A toy drone looks for hands with an infrared diode at its rim. This part holds the diode and narrows its beam, so that no direct light leaves at more than 30° from the axis.

Take the beam's mouth as zero and measure inward along the axis. The diode has a 3 mm lens, a 3.8 mm flange 1 mm thick, and is 5.2 mm long overall; it is pushed in from the inner end. The frame offers a round-bottomed saddle, 4.5 mm wide at zero and 4.66 mm at 7.4 mm, where it ends. Two ribs 4.3 mm apart pinch the part at about 6 mm. The frame's jaws end in a square face at 7.4 mm, which can stop outward travel. A low tooth at 9.6 mm stops inward travel. The part goes in mouth first, slightly tilted, and is then pressed down. Two go in each toy, 400,000 a year.

The material has to stop infrared, so this is black PP, injection moulded. The tube is 9.5 mm long, just short of the tooth, and tapers from 4.6 mm to 4.4 mm. That follows the saddle and gives the mould its draft.

The diode's flange rests on the inner end, which puts the lens tip 5.3 mm behind the mouth. In front of it runs a 2.5 mm bore, 5.1 mm long and barely tapered. The steepest direct ray leaves at atan(2.57 / 5.1) = 27°, inside the limit. Three crush ribs grip the lens's barrel, so the diode needs no glue.

From 7.4 mm inward the outside steps up to about 5 mm. This shoulder bears on the jaws' face when the diode is pushed home. The mouth's edge is rounded by 0.3 mm, which helps it into the saddle.

CAD program (build123d, mm):

```python
"""Rim sleeve."""

import math
from build123d import *

DRAFT = 1.5
FINE_DRAFT = 0.6
LEAD_IN = 0.3
CRUSH, CRUSH_RIB_H, CRUSH_RIB_W, PUSH_PLAY = 0.2, 0.35, 0.8, 0.04
LED3 = (3, 3.8, 5.2)  # lens, flange, height
FLANGE_T = 1
SLEEVE_D, APERTURE_D = 4.6, 2.5
RIM_SLEEVE_L = 9.5
SLEEVE_STOP, SLEEVE_BACK_D = 7.4, 5.1  # the shoulder that stops on the jaws
UP = (Align.CENTER, Align.CENTER, Align.MIN)


def tan(angle):
    return math.tan(math.radians(angle))


def crush_ribs(d, length, wide=CRUSH_RIB_W):
    """Three ribs that grip a part of diameter d, which enters at z = 0. Their crests run straight down; their flanks have draft."""
    with BuildPart() as rib:
        with BuildSketch(Plane.YZ.offset((d - CRUSH) / 2 + CRUSH_RIB_H)):
            Trapezoid(wide + 2 * length * tan(FINE_DRAFT), length, 90 - FINE_DRAFT, align=(Align.CENTER, Align.MAX))
        extrude(amount=-CRUSH_RIB_H, taper=40)
    with BuildPart() as ribs:
        with PolarLocations(0, 3):
            add(rib.part)
    return ribs.part


def rim_sleeve_room():
    """The aperture, and behind it the seat that grips a T-1 diode; the mouth is at z = 0."""
    seat, step = (LED3[0] + PUSH_PLAY) / 2, RIM_SLEEVE_L - (LED3[2] - FLANGE_T) - 0.2
    with BuildPart() as room:
        with BuildSketch(Plane.XZ):
            Polygon((0, 0), (APERTURE_D / 2, 0), (APERTURE_D / 2 + 0.07, step), (seat, step + 0.5), (seat, RIM_SLEEVE_L - LEAD_IN), (seat + 0.1, RIM_SLEEVE_L), (0, RIM_SLEEVE_L), align=None)
        revolve(axis=Axis.Z)
        with Locations((0, 0, RIM_SLEEVE_L - LEAD_IN / 2)):
            add(crush_ribs(LED3[0], RIM_SLEEVE_L - step), mode=Mode.SUBTRACT)
    return room.part


length = RIM_SLEEVE_L
nose = 0.3
room = rim_sleeve_room()
stop = SLEEVE_STOP

with BuildPart() as tube:
    Cone(SLEEVE_D / 2 - length * tan(FINE_DRAFT), SLEEVE_D / 2, length, align=UP)
    fillet(tube.edges().group_by(Axis.Z)[0], nose)
    if stop:
        with Locations((0, 0, stop)):
            Cone(SLEEVE_BACK_D / 2 - (length - stop) * tan(DRAFT), SLEEVE_BACK_D / 2, length - stop, align=UP)
    add(room, mode=Mode.SUBTRACT)

result = tube.part
```
